Background: a driven wheel on an indoor robot has a rubber tyre, 125 mm across and 32 mm wide, bonded to this part. The tyre's bore is 105 mm.

Requirements, measured along the axle from the shoulder that the part seats on:

- Axle seat 12 mm across and 17.5 mm long, with a 4 × 4 × 14 mm key sunk 2.5 mm into it. A washer and end screw clamp the part at 18 mm outward.
- The middle of the tyre lies 7 mm inboard of the shoulder.
- Inboard stands a fixed bearing housing, 48 mm across, whose screw heads reach to 2 mm from the shoulder. Its foot, 45 mm in radius, ends 27 mm inboard.
- Torque 5 N m; 160 N upward and 130 N sideways at the tread.
- The tyre must run true.
- 100 a year.

The tyre has to sit over the bearing housing, so the hub is a dish. A 9 mm web starts at the shoulder, and the rim runs back from it to 23 mm inboard. The rim is 5 mm thick, which leaves 95 mm inside for the 48 mm housing, and it stops 4 mm short of the housing's foot.

It is turned from 6061-T6 bar. Rim, dish and bore are cut in one chucking, so the tyre's seat runs true to the axle. The outer boss, 26 mm across, follows in a second.

The keyway is broached 1.8 mm deep. At 5 N m the key pushes with 5,000 / 6 = 833 N on about 10 × 1.5 mm of aluminium, or 56 MPa, well below yield. Six 20 mm holes take some 46 g out of the web. The aluminium stays bare, and the rim is primed for the rubber's bond.

CAD program (build123d, mm):

```python
"""Wheel hub."""

import math
from build123d import *

WHEEL_W = 32
BEARING_ID = 12
HUB_L = 18
HUB_BOSS_D = 26
HUB_WEB = 9
RIM_D, RIM_WALL, HUB_HOLE_D, HUB_HOLE_R = 105, 5, 20, 31
KEY_W = 4
KEY_WAY = 1.8


def spot(bearing, radius):
    return radius * math.sin(math.radians(bearing)), -radius * math.cos(math.radians(bearing))


def circle_of(radius, count, first=0):
    return [spot(first + k * 360 / count, radius) for k in range(count)]


def section(points, plane=Plane.XZ):
    """A sketch of straight sides; a third number rounds that corner."""
    with BuildSketch(plane) as sketch:
        Polygon(*[p[:2] for p in points], align=None)
        for x, y, radius in (p for p in points if len(p) > 2):
            fillet(sketch.vertices().sort_by_distance((x, y, 0))[0], radius)
    return sketch.sketch


LEAD_IN = 0.5


def wheel_hub_profile():
    """Radius and length from the face that bears on the axle's collar, from the bore round the outside."""
    bore, rim, back = BEARING_ID / 2, RIM_D / 2, HUB_WEB - WHEEL_W
    return [(bore, HUB_L), (HUB_BOSS_D / 2 - LEAD_IN, HUB_L), (HUB_BOSS_D / 2, HUB_L - LEAD_IN), (HUB_BOSS_D / 2, HUB_WEB), (rim, HUB_WEB),
            (rim, back), (rim - RIM_WALL, back), (rim - RIM_WALL, 0), (bore + LEAD_IN, 0), (bore, LEAD_IN)]


HUB_HOLES = circle_of(HUB_HOLE_R, 6)

with BuildPart() as hub:
    revolve(section(wheel_hub_profile()))
    Box(BEARING_ID / 2 + KEY_WAY, KEY_W, HUB_L, align=(Align.MIN, Align.CENTER, Align.MIN), mode=Mode.SUBTRACT)
    with Locations(*HUB_HOLES):
        Hole(HUB_HOLE_D / 2)

result = hub.part
```
